A toothed belt drive runs under a U-shaped sheet guard, which is still open at both ends. Close them so that no finger can reach the belt.

The guard is folded from 1.5 mm steel. Its outside is 161.5 mm high, and its back stands 55.75 mm from the mounting face. The two outer bends have a 3 mm radius. Two flanges, also 1.5 mm thick, turn outward and screw flat against the mounting face, which is the datum. They alone must decide how the guard seats. At one end the mounting plate stops short, and a flat shield closes the back there, 9 mm behind the datum.

Belt and pulley come within 13 mm of the guard's end, so nothing may reach inward. The drive starts without warning and runs in wood dust. The closures stay with the guard when it comes off for a belt change, and are coated with it. The guard itself is alike at both ends: 300 a year.

Each end needs a flat plate that matches the guard's outline. I laser cut it from 1.5 mm DC01. The equal thickness lets plate and guard heat alike when they are welded, and they take powder coat as one piece.

The plate is 161.5 mm high, like the guard, and lies against its end rather than inside it. The full 13 mm to the belt stays free.

In depth it starts 1.5 mm from the mounting face and runs 54.25 mm, to the guard's back. That gap equals the flanges' thickness. Without it, a plate welded slightly low would touch first and hold the flanges off their seat. A slit of 1.5 mm is too narrow for a finger. With the shield 9 mm back, the slit at its end is 10.5 mm, which a fingertip can enter, and 9 mm is open under the flanges along its sides. So I ask the shield's designer to pack it out by 9 mm, level with the mounting face. A plate with the shield's own outline and opening goes under it, on M5 x 20 screws instead of M5 x 10. That cuts the end slit to 10.5 - 9 = 1.5 mm and those at the sides to less than 1 mm, and the same end plate suits both ends. Until the packing is in, that end does not meet the brief and the drive must not run. Between the mounting plate and the shield, a gap of about 7 mm stays open under each flange. The belt lies about 30 mm behind it, and ISO 13857 asks for 20 mm behind a slot of that width. The shield is 160 mm high and ends short of the flanges' flat faces, so they still seat the guard alone.

All four corners have a 3 mm radius. At the back they follow the guard's bends, so the weld has an even edge. At the front they remove sharp points that a hand would meet at a belt change.

The model, in build123d:

```python
"""Belt guard end."""

from functools import cache
from build123d import *

class Sizes:
    """Named sizes that belong together."""

    def __init__(self, **sizes):
        vars(self).update(sizes)


BELT_GUARD = Sizes(y0=4100, y1=4450, half=80, lip=28, deep=55, t=1.5, shield_y=4290, shield_t=3)


@cache
def make_belt_guard_end():
    g = BELT_GUARD
    with BuildPart() as part:
        with BuildSketch() as outline:
            with Locations((g.t, 0)):
                Rectangle(g.deep - g.t / 2, 2 * g.half + g.t, align=(Align.MIN, Align.CENTER))
            fillet(outline.vertices(), 2 * g.t)
        extrude(amount=g.t)
    return part.part


result = make_belt_guard_end()
```
